This is the first arm of a palletizing robot, from shoulder to elbow, 1250 mm. Datum: shoulder axis, with z along it.

Shoulder: a reducer bolts on at z = 180 (222 mm face, 100 pilot, fourteen M16 on 190). A support shaft's 130 mm flange bolts on at z = -80 (50 pilot, six M10 on 100). The crank's hub begins at z = -97.

Elbow: the forearm, 154 mm wide, swings between two 85 mm taper roller bearings with 60 x 85 x 8 seals. Caps close them at z = ±128, with four M8 on 110.

The elbow carries 3.8 kN of weight. Along the arm, the forearm's drive loads it through a 510 mm crank: with 14 kN at the rated 7 kN m and 34 kN at the peak of 17.5 kN m while the crank is square to the arm, and with 32 and 81 kN when it is 25° from the arm's line, the nearest it comes. The arm's own drive, at the shoulder, also peaks at 17.5 kN m. In an overrun two 100 mm buffers strike the front, 222 mm along, at z = 75 and -27, with 100 kN each. Going back, a lug on the hub, 298 mm out at 135° and z = 112, meets a 125 mm buffer with 156 kN. The arm itself carries two buffers that stop the crank: a block on its back, 462 mm along at z = -40 (four M8, 190 kN), and a 125 mm one on its -z side (M12, 156 kN), met 227 mm out at z = -142. To set the axis, a 20 mm pin in a lobe beside the hub, 271 mm out, is laid on the robot's frame.

Three cables and an air tube enter at the shoulder and leave toward the forearm while the arm swings 136°. Indoors, dusty. 300 a year.

Torque, blows on the front and cables all point to a closed hollow section. I cast it in ductile iron round one sand core, with 10 mm walls. A weldment of this curved shape would need many formed plates in each of 300 sets.

The hub is 370 mm across, with a 300 mm pad on it for the reducer's screws. Toward the elbow the body widens into two prongs, 168 mm apart inside, which leaves the forearm 7 mm a side. Each bearing seat is bored from outside, with a shoulder that the seal lies against, and both are finish-bored in one clamping, so that they lie in line.

A slot in the hub from 96° to 244° lets the cables stay still while the arm swings 136°. They leave through a 216 x 116 mm mouth in the wall between the prongs.

Behind the front wall, where the buffers strike, stands a rib 20 mm thick, so the blow doesn't bend the 10 mm wall alone.

The model, in build123d:

```python
"""Lower arm."""

import functools
import math
from build123d import *

ROUND = True
DRAFT = 1.2
LEAD_IN = 0.5
EDGE_BREAK = 0.5
PITCH = {3: 0.5, 4: 0.7, 5: 0.8, 6: 1.0, 8: 1.25, 10: 1.5, 12: 1.75, 16: 2.0, 20: 2.5, 24: 3.0}
LOWER_ARM = 1250
DRIVE_Z = -40
HUB_Z = 180  # output face of the shoulder reducer
PRONG_IN, PRONG_OUT, PRONG_PAD, PRONG_PAD_R = 84, 125, 128, 72
PIVOT_BORE = 85
PIVOT_STEP = 97
LARGE_SEAL_T, SEAL_SHOULDER_D = 8, 70  # each prong's seal lies against a shoulder
CAP_PCD = 110
CAP_SCREWS = 4
CAP_THREAD = 20
PIVOT_WAY = 4
PRONG_PORT_Z = 100
PILOT_H = 6
GREASE_WAY = 12
HUB_PORT_ANGLE = 90
HUB_PORT_Z = 163
ZERO_HOLE_D = 20
MOUTH = (216, 116, 40)
MOUTH_AT = 136
RIB_T = 16
BACK_BUFFER = (125, 100)
CRANK_BUFFER = (125, 80)
BUFFER_STUD = 18
OVERRUN, OPENING = 1, (25, 155)  # the last: between lower arm and crank
FORWARD_STRIKE = (222, -207)
OPENING_STRIKE, CRANK_LUG_ANGLE = (227, 0, -142), 155  # on a lug behind the crank's hub, which meets a buffer on the lower arm
OUTPUT_PCD, OUTPUT_BOLTS, OUTPUT_PILOT, OUTPUT_THREAD, HUB_PAD_R, HUB_PAD_T = 190, 14, 100, 28, 150, 41
DOWEL_D, DOWEL_DEEP = 10, 14
SUPPORT_SEAT = -80
SUPPORT_FLANGE_D = 130
SUPPORT_PCD = 100
SUPPORT_PILOT = 50
ARM_WALL, ARM_EDGE, ARM_PARTING, ARM_HUB_R, ELBOW_R = 10, 18, 20, 185, 96
ARM_OUTLINE = [(0, 0, ARM_HUB_R, ROUND), (230, -210, 700), (620, -200, 3000), (950, -164, 2000), (LOWER_ARM, 0, ELBOW_R, ROUND), (880, 68, 3000), (225, 16, 110)]
ARM_PLAN = [(-250, -75, 0), (340, -75, 600), (1000, -PRONG_OUT, 900), (1400, -PRONG_OUT, 0), (1400, PRONG_OUT, 0), (1130, PRONG_OUT, 500), (880, 138, 600), (320, 125, 600), (-250, 125, 0)]
THROAT_FOOT, THROAT_ANGLE, THROAT_WALL = (897, -153), 57, 12  # the wall between the prongs
PRONG_POCKET, PRONG_POCKET_Z = [(926, -137, 10), (1170, -83, 14), (1170, 58, 14), (1047, 49, 14)], 108  # cored into their inner faces; an even rim feeds the throat
ARM_WINDOW, WINDOW_L, WINDOW_W = (640, -72), 150, 84  # core print under a cover on the -z side
BLOCK_AT, BLOCK_SLOPE, BLOCK_SEAT_T = (462, 45), 9, 25  # the buffer on its back, whose steel face meets both lugs of the crank's fork
BLOCK_W = 150
BLOCK_FOOT = 160
BLOCK_SCREWS = [(x, y) for x in (-66, 66) for y in (-55, 55)]
HUB_SLOT, HUB_SLOT_Z = (96, 244), (-38, 66)  # the harness swings between these angles
LOBE, LOBE_R, LOBE_Z, ZERO_HOLE, LOBE_ZERO_DEEP = (182, -52), 112, 141, (266, -52), 16
STOP_LUG_ANGLE, BACK_STRIKE, STOP_LUG_T, PADDLE_W, STRIKE_T = 135, (298, 0, 112), 46, 108, 18
ARM_RIB = (20, 50)  # thickness and height: it backs the walls that the buffers press
BLANK_SCREW = (10, 12)
ARM_THREADS = [(960, -20), (920, 0)]
SUPPORT_THREAD = 20
BLOCK_THREAD = 16
PORT_THREAD = 10
TIGHT = 0.04
PIVOT_SEAT = PIVOT_BORE - TIGHT


def polar(radius, angle):
    return Vector(radius * math.cos(math.radians(angle)), radius * math.sin(math.radians(angle)))


def flat(point):
    return point.X, point.Y


def ring(pcd, count, start=0.0):
    """Points on a bolt circle."""
    return [flat(polar(pcd / 2, start + 360 * k / count)) for k in range(count)]


def facing(z, way=1, x=0.0, y=0.0):
    """A face at height z that looks up (1) or down (-1); x stays x."""
    return Pos(x, y, z) * Rot(0 if way > 0 else 180, 0, 0)


def radial(radius, angle, z):
    """A place on a round body that looks outward."""
    return Rot(0, 0, angle) * Pos(radius, 0, z) * Rot(0, 90, 0)


def outline(nodes):
    """A face of lines and arcs round the nodes."""
    centres = [Vector(n[0], n[1]) for n in nodes]
    wraps = [n[2] if len(n) > 3 else 0 for n in nodes]
    lines = []
    for k, a in enumerate(centres):
        b, ra, rb = centres[(k + 1) % len(nodes)], wraps[k], wraps[(k + 1) % len(nodes)]
        heading = math.degrees(math.atan2((b - a).Y, (b - a).X) - math.asin((rb - ra) / (b - a).length))
        lines.append([a + polar(ra, heading - 90), b + polar(rb, heading - 90), heading])
    arcs = []
    for k, node in enumerate(nodes):
        before, after = lines[k - 1], lines[k]
        if node[2] and not wraps[k]:
            back = node[2] * math.tan(math.radians(abs((after[2] - before[2] + 180) % 360 - 180) / 2))
            before[1], after[0] = before[1] - polar(back, before[2]), after[0] + polar(back, after[2])
        arcs.append([Edge.make_tangent_arc(before[1], polar(1, before[2]), after[0])] if node[2] else [])
    return Face(Wire([edge for arc, line in zip(arcs, lines) for edge in (*arc, Edge.make_line(line[0], line[1]))]))


def inset(face, wall):
    return Face(face.outer_wire().offset_2d(-wall))


def oblong(length, width, corner, x=0.0, y=0.0):
    return outline([(x + sx * length / 2, y + sy * width / 2, corner) for sx, sy in ((-1, -1), (1, -1), (1, 1), (-1, 1))])


def oval(length, width, x=0.0, y=0.0):
    return outline([(x + way * (length - width) / 2, y, width / 2, ROUND) for way in (-1, 1)])


def tapered(face, start, end, draft=DRAFT, edge=0.0):
    """A face drawn from height start to end with draft, its far rim rounded."""
    up, high = Pos(0, 0, start) * (face if face.normal_at().Z > 0 else -face), (0, 0, abs(end - start))
    solid = Solid.extrude_taper(up, high, draft) if draft else Solid.extrude(up, high)
    with BuildPart() as drawn:
        add(solid if end > start else solid.mirror(Plane.XY.offset(start)))
        if edge:
            fillet(drawn.faces().sort_by(Axis.Z)[-1 if end > start else 0].edges(), edge)
    return drawn.part


def slab(face, low, high, parting=None, edge=0.0, draft=DRAFT):
    """A cast body between two heights, drafted both ways from its parting."""
    parting = (low + high) / 2 if parting is None else parting
    with BuildPart() as body:
        add(tapered(face, parting, high, draft, edge))
        add(tapered(face, parting, low, draft, edge))
    return body.part


def sculpted(face, plan, parting, edge):
    """A drafted body of that outline, cut to its plan, with rounded edges."""
    reach = plan.bounding_box()
    with BuildPart() as body:
        add(slab(face, reach.min.Y - 5, reach.max.Y + 5, parting))
        extrude(Plane.XZ * plan, 400, both=True, mode=Mode.INTERSECT)
        flanks = [f for f in body.faces() if abs(f.normal_at().Z) > 0.5]
        rims = [e for f in flanks for e in f.edges()]
        fillet([e for e in rims if sum(e.is_same(o) for o in rims) == 1], edge)
    return body.part


def pad(radius, root, top, x=0.0, y=0.0, draft=3.0):
    """A round cast pad that rises from root to top."""
    high = abs(top - root)
    return facing(root, top - root, x, y) * (Solid.make_cone(radius, radius - high * math.tan(math.radians(draft)), high) if draft else Solid.make_cylinder(radius, high))


def turned(nodes):
    """A body of revolution about z; nodes are (radius, z) or (radius, z, corner)."""
    return Solid.revolve(Plane.XZ * outline([(*n, 0)[:3] for n in nodes]), 360, Axis.Z)


def bore(d, depth, lead=LEAD_IN):
    """A flat-bottomed bore with a lead-in, down from each location."""
    add(turned([(0, -depth), (d / 2, -depth), *([(d / 2, -lead)] if lead else []), (d / 2 + lead, 0), (0, 0)]), mode=Mode.SUBTRACT)


def tap_drill(d, pitch=None):
    return round(d - (pitch or PITCH[d]) + 0.01, 1)


def drill_depth(d, depth, pitch=None):
    return math.ceil(depth + 2 * (pitch or PITCH[d]))


def tapped(d, depth, pitch=None):
    """A thread of that depth, with its drilled hole and point below, down from each location."""
    core, deep = tap_drill(d, pitch) / 2, drill_depth(d, depth, pitch)
    add(turned([(0, -deep - 0.36 * core), (core, -deep), (core, -depth), (d / 2, -depth), (d / 2, 0), (0, 0)]), mode=Mode.SUBTRACT)


def grease_port(depth, sunk=0):
    """A drilled way with the thread of a nipple or plug, down from each location, which may lie sunk in a curved face."""
    with Locations((0, 0, sunk)):
        tapped(10, PORT_THREAD + sunk, 1)
        bore(tap_drill(10, 1), depth + sunk, 0)


def grease_ways(places, depth):
    """A nipple's thread, and the small way from it to a pivot's bearings."""
    with Locations(*places):
        tapped(10, PORT_THREAD, 1)
        bore(PIVOT_WAY, depth, 0)


def prong_ports(x, radius, angle, parting):
    """The nipples' places on the drafted rims of two prongs, and the depth of their ways."""
    return [Pos(x, 0) * radial(radius + 0.2 - abs(z - parting) * math.tan(math.radians(DRAFT)), angle, z) for z in (PRONG_PORT_Z, -PRONG_PORT_Z)], radius - PIVOT_BORE / 2


def faces_at(body, *places):
    """The flat faces in the plane of each place."""
    return [face for plane in map(Plane, places) for face in body.faces().filter_by(plane) if abs(plane.to_local_coords(face.center()).Z) < 0.01]


def rims(body, *places):
    """The outlines of those faces."""
    return [face.outer_wire() for face in faces_at(body, *places)]


def break_edges(wires, size=EDGE_BREAK):
    chamfer([edge for wire in wires for edge in wire.edges()], size)


def cut(shape):
    add(shape, mode=Mode.SUBTRACT)


def prong_bores(x):
    """Seats in line in both prongs of a pivot for bearings and seals, with the seals' shoulders and the caps' threads."""
    with Locations(facing(PRONG_PAD, 1, x), facing(-PRONG_PAD, -1, x)):
        bore(PIVOT_SEAT, PRONG_PAD - PIVOT_STEP + LARGE_SEAL_T)
        bore(SEAL_SHOULDER_D, PRONG_PAD - PRONG_IN + 2, 0)
        with Locations(*ring(CAP_PCD, CAP_SCREWS, 45)):
            tapped(8, CAP_THREAD)


def output_bores():
    """Pilot, threads, dowel hole and grease outlet for a shoulder reducer's carrier, down from the current face."""
    bore(OUTPUT_PILOT, PILOT_H + 2)
    with Locations(*OUTPUT_HOLES):
        tapped(16, OUTPUT_THREAD)
    with Locations((OUTPUT_PCD / 2, 0)):
        bore(DOWEL_D, DOWEL_DEEP, 0)
    with Locations(HUB_PORT):
        bore(GREASE_WAY, HUB_PORT_DEEP, 0)
    with Locations(HUB_DRAIN):
        grease_port(*HUB_DRAIN_DEEP)


def buffer_seat(strike, heading, size):
    """The seat of the buffer that a link's face meets; the face looks along heading, in the link's plane."""
    return Pos(strike) * Rot(0, 0, heading) * Pos(size[1], 0) * Rot(0, -90, 0)


def stop_lug(strike, size):
    """A web out from a hub, with the paddle that meets a buffer; the paddle's face looks along y."""
    x, y, z = strike
    root, heel, tip = 120, x - size[0] / 2 + 4, x + size[0] / 2 - 17
    with BuildPart() as lug:
        add(slab(outline([(root, y - 0.7 * (tip - root), 10), (tip - 3, y - STRIKE_T - 4, 8), (tip - 3, y - 2, 8), (root, y - 2, 10)]), z - STOP_LUG_T / 2, z + STOP_LUG_T / 2, edge=5))
        add(slab(oblong(tip - heel, STRIKE_T, 6, (tip + heel) / 2, y - STRIKE_T / 2), z - PADDLE_W / 2, z + PADDLE_W / 2, edge=4))
    return lug.part


OUTPUT_PITCH = 360 / (OUTPUT_BOLTS + 2)  # the diamond pin and the grease way each take a bolt's place
OUTPUT_HOLES = [point for k, point in enumerate(ring(OUTPUT_PCD, OUTPUT_BOLTS + 2)) if k * OUTPUT_PITCH not in (0, HUB_PORT_ANGLE)]
HUB_PORT, HUB_PORT_DEEP = polar(OUTPUT_PCD / 2, HUB_PORT_ANGLE), HUB_Z - HUB_PORT_Z + GREASE_WAY / 2
HUB_DRAIN, HUB_DRAIN_DEEP = radial(HUB_PAD_R - 2, HUB_PORT_ANGLE, HUB_PORT_Z - HUB_Z), (HUB_PAD_R - 2 - OUTPUT_PCD / 2, 7)
WINDOW_SCREWS = [(x, y) for x in (-WINDOW_L / 2 + 12, WINDOW_L / 2 - 12) for y in (-WINDOW_W / 2 - 1, WINDOW_W / 2 + 1)]


def rib(plane, corners, thick=RIB_T):
    """A cast rib about a plane."""
    return plane.location * slab(outline([(*corner, 8)[:3] for corner in corners]), -thick / 2, thick / 2, edge=4, draft=0)


ARM_THROAT = [(700, -215, 0), (1400, -215, 0), (1400, 160, 0), (*flat(Vector(THROAT_FOOT) + polar(370, THROAT_ANGLE)), 0), (*THROAT_FOOT, 20)]
THROAT = Plane(Vector(THROAT_FOOT) + polar(MOUTH_AT, THROAT_ANGLE), polar(1, THROAT_ANGLE), polar(1, THROAT_ANGLE - 90)).location
BLOCK_PLANE = Pos(BLOCK_AT) * Rot(0, 0, BLOCK_SLOPE)
BLOCK_SEAT = BLOCK_PLANE * Pos(0, (DRIVE_Z - ARM_PARTING) * math.tan(math.radians(DRAFT)), DRIVE_Z) * Rot(-90 - DRAFT, 0, 0)
ELBOW_PORTS = prong_ports(LOWER_ARM, ELBOW_R, 0, ARM_PARTING)


def block_pad():
    """Under the block buffer."""
    return BLOCK_PLANE * slab(oblong(BLOCK_FOOT + 10, BLOCK_SEAT_T, 5, 0, -BLOCK_SEAT_T / 2), DRIVE_Z - BLOCK_W / 2 - 3, DRIVE_Z + BLOCK_W / 2 + 3, ARM_PARTING, 2)


@functools.cache
def lower_arm_room():
    """The hollow in the lower arm and the gap of its fork, with the harness ports."""
    with BuildPart() as room:
        add(sculpted(inset(outline(ARM_OUTLINE), ARM_WALL), inset(outline(ARM_PLAN), ARM_WALL), ARM_PARTING, ARM_EDGE - ARM_WALL))
        extrude(offset(outline(ARM_THROAT), THROAT_WALL, mode=Mode.PRIVATE), 200, both=True, mode=Mode.SUBTRACT)
        add(pad(HUB_PAD_R - 8, 100, HUB_Z - HUB_PAD_T))
        add(tapered(outline([(60, -20, 76, ROUND), (LOBE[0] - 24, LOBE[1] + 6, LOBE_R - 24, ROUND)]), 108, LOBE_Z - ARM_WALL - 2, 8, 5))
        add(tapered(Face(Wire.make_circle(OUTPUT_PCD / 2 - 22)), 120, HUB_Z - 20, 6, 6))
        cut(Rot(0, 0, STOP_LUG_ANGLE) * stop_lug(BACK_STRIKE, BACK_BUFFER))
        cut(pad(SUPPORT_FLANGE_D / 2 + 8, SUPPORT_SEAT, SUPPORT_SEAT + 32))
        front, far = FORWARD_STRIKE[1] + ARM_WALL + ARM_RIB[1], ARM_PLAN[0][1] + ARM_WALL + ARM_RIB[1]
        cut(rib(Plane.YZ.offset(FORWARD_STRIKE[0] - 12), [(-230, -90), (110, -90), (110, 140), (46, 140), (0, far, 40), (front, far, 40), (front, 140), (-230, 140)], ARM_RIB[0]))
        cut([block_pad(), rib(Plane.YZ.offset(BLOCK_AT[0] + 6), [(-20, -95), (40, -95), (40, 140), (-6, 140)], ARM_RIB[0])])
        add(slab(outline(ARM_THROAT), -PRONG_IN, PRONG_IN, ARM_PARTING, 6, 0))
        add(slab(outline(PRONG_POCKET), -PRONG_POCKET_Z, PRONG_POCKET_Z, ARM_PARTING, 6))
        add(THROAT * tapered(oblong(*MOUTH), 1, -THROAT_WALL - 1, 0))
        cut([Rot(0, 0, angle + way * 4) * slab(oblong(18, 76, 8, ARM_HUB_R - 15), -70, 120, draft=0) for angle, way in zip(HUB_SLOT, (-1, 1))])  # jambs of the harness slot
        add(slab(outline([(-20, 0, 36), (*flat(polar(230, HUB_SLOT[0])), 36), (-200, 215, 150), (-270, -170, 100), (*flat(polar(230, HUB_SLOT[1])), 36)]), *HUB_SLOT_Z, ARM_PARTING, 32))
        add(tapered(oval(WINDOW_L, WINDOW_W - 16, *ARM_WINDOW), -40, -150))
    return room.part


ARM_SLOPE = math.degrees(math.atan2(ARM_PLAN[2][1] - ARM_PLAN[1][1], ARM_PLAN[2][0] - ARM_PLAN[1][0]))
ARM_COVER = Pos(*ARM_WINDOW, ARM_PLAN[1][1] + (ARM_WINDOW[0] - ARM_PLAN[1][0]) * math.tan(math.radians(ARM_SLOPE))) * Rot(0, -ARM_SLOPE, 0) * Rot(180, 0, 0)
OPENED = Rot(0, 0, OPENING[1] + OVERRUN + CRANK_LUG_ANGLE)
OPENING_STOP = OPENED * buffer_seat(OPENING_STRIKE, 90, CRANK_BUFFER) * Rot(0, -DRAFT, 0)


def opening_bracket():
    """On the lower arm's -z side: the seat of the buffer that keeps the elbow from opening flat, and the web behind it."""
    x, y, z = OPENING_STRIKE
    root, tip, face = ARM_PLAN[0][1] + 4, z - CRANK_BUFFER[0] / 2, y + CRANK_BUFFER[1]
    with BuildPart() as bracket:
        for level, long, wide in ((root, 150, STOP_LUG_T - 14), (tip + 6, 16, STOP_LUG_T - 22)):
            with BuildSketch(Plane.XY.offset(level)):
                add(oblong(wide, long, 7, x, face + 12 + long / 2))
        loft()
        add(tapered(oblong(CRANK_BUFFER[0] + 8, STRIKE_T + 4, 8, x, face + STRIKE_T / 2 + 2 - (root - z) * math.tan(math.radians(DRAFT))), root, tip, edge=4))
    return OPENED * bracket.part


@functools.cache
def arm_threads():
    """The mouths of the threads in the lower arm's back."""
    shell = sculpted(outline(ARM_OUTLINE), outline(ARM_PLAN), ARM_PARTING, ARM_EDGE)
    found = [shell.find_intersection_points(Axis((x, ARM_HUB_R, z), (0, -1, 0)))[0] for x, z in ARM_THREADS]
    return [Plane(point, z_dir=normal).location * Pos(0, 0, 0.05) for point, normal in found]


@functools.cache
def lower_arm_body(stock=0):
    with BuildPart() as arm:
        add(sculpted(outline(ARM_OUTLINE), outline(ARM_PLAN), ARM_PARTING, ARM_EDGE))
        add(pad(HUB_PAD_R + 10, 115, HUB_Z + stock, draft=8))
        add(tapered(outline([(60, -20, 90, ROUND), (*LOBE, LOBE_R, ROUND)]), 118, LOBE_Z, 8, 6))
        add(pad(SUPPORT_FLANGE_D / 2 + 6, -70, SUPPORT_SEAT - stock))
        for way in (1, -1):
            add(pad(PRONG_PAD_R, way * (PRONG_OUT - 5), way * (PRONG_PAD + stock), LOWER_ARM))
        add(block_pad())
        add(Rot(0, 0, STOP_LUG_ANGLE) * stop_lug(BACK_STRIKE, BACK_BUFFER))
        add(opening_bracket())
    return arm.part


with BuildPart() as arm:
    add(lower_arm_body())
    break_edges(rims(arm, facing(HUB_Z), facing(SUPPORT_SEAT), facing(PRONG_PAD), facing(-PRONG_PAD)))
    cut(lower_arm_room())
    with Locations(facing(HUB_Z)):
        output_bores()
    with Locations(facing(SUPPORT_SEAT, -1)):
        bore(SUPPORT_PILOT, PILOT_H + 2)
        with Locations(*ring(SUPPORT_PCD, 6)):
            tapped(10, SUPPORT_THREAD)
    prong_bores(LOWER_ARM)
    grease_ways(*ELBOW_PORTS)
    with Locations(facing(LOBE_Z, 1, *ZERO_HOLE)):
        bore(ZERO_HOLE_D, LOBE_ZERO_DEEP, 0)
    with Locations(ARM_COVER), Locations(*WINDOW_SCREWS):
        tapped(6, ARM_WALL + 3)
    with Locations(BLOCK_SEAT), Locations(*BLOCK_SCREWS):
        tapped(8, BLOCK_THREAD)
    with Locations(OPENING_STOP):
        tapped(12, BUFFER_STUD + 3)
    with Locations(*arm_threads()):
        tapped(*BLANK_SCREW)

result = arm.part
```
